A drive's electronics box is closed from below by a floor plate, and the joint between them must keep out dust and water jets (IP65). Design the seal. Datum: front edge of the plate's recess for x, centreline for y.
- The recess is 185.5 x 77.2 mm with R4 corners. The housing's seat is a rim 2.8 mm wide along its edge.
- Two round columns, 5 mm in radius, break into the long sides at x 117.5, y ±35; the rim runs round them.
- Stop collars, 2.8 mm in radius, surround eight screws at x 8.8, 61.5, 131.5 and 180.8, y ±33.8. They hold the gap at 1.35 mm.
- The plate is thin sheet, held only at those screws, so the seal must press lightly.
- 5,000 a year; the box is opened only for repair.

A solid rubber ring would bow the thin plate between screws up to 70 mm apart. Closed-cell silicone sponge seals at low pressure, so I use a 2 mm sheet that the collars squeeze to 1.35 mm, about a third.

It is cut in one piece with a steel-rule die, so there is no joint to leak. The band is 3 mm wide. It starts 0.2 mm inside the recess edge, which lets it drop in, and runs 0.4 mm past the inside of the rim, which covers cutting and placing errors.

At the two columns the band bends inward round them and keeps its width. At the screws it is cut back to the collar's 2.8 mm radius. The narrowest place, beside the rear collars, still has about 1.7 mm of sponge outside the screw, so the screw holes lie inside the sealed line and the screws must seal under their heads.

The model, in FreeCAD:

```python
"""Base gasket. The front edge of the plate's recess, from which the brief measures x, lies at x = 53.5 here."""

import FreeCAD as App
import Part
from FreeCAD import Vector

SIDES = (1, -1)
GASKET_T = 2
TOP_SCREWS = [(x, s * 35) for x in (47, 171) for s in SIDES]
COLLAR_R = 2.8
CASE_R = 4
PLATE_X = (53.5, 239)
PLATE_HALF = 38.6
COLUMN_R = 5
SEAT_W = 2.8
PLATE_SCREWS = [(x, s * 33.8) for x in (62.3, 115, 185, 234.3) for s in SIDES]


def cylinder(at, r, seam):
    """Upright cylinder through the gasket, with its seam turned to the angle seam."""
    centre = Vector(*at, 0)
    return Part.makeCylinder(r, GASKET_T, centre).rotated(centre, Vector(0, 0, 1), seam)


def plate(inset=0.2):
    length = PLATE_X[1] - PLATE_X[0] - 2 * inset
    half = PLATE_HALF - inset
    block = Part.makeBox(length, 2 * half, GASKET_T, Vector(PLATE_X[0] + inset, -half, 0))
    corners = [e for e in block.Edges if e.BoundBox.ZLength > GASKET_T / 2]
    block = block.makeFillet(max(CASE_R - inset, 1), corners)
    # the seams lie outside the plate
    columns = [cylinder((x, y), COLUMN_R + inset, 90 if y > 0 else -90) for x, y in TOP_SCREWS[2:]]
    return block.cut(columns)


gasket = plate().cut(plate(SEAT_W + 0.4))
# the seams lie in the gasket's opening
gasket = gasket.cut([cylinder(at, COLLAR_R, 180) for at in PLATE_SCREWS])

result = gasket.removeSplitter()
Part.show(result)
```
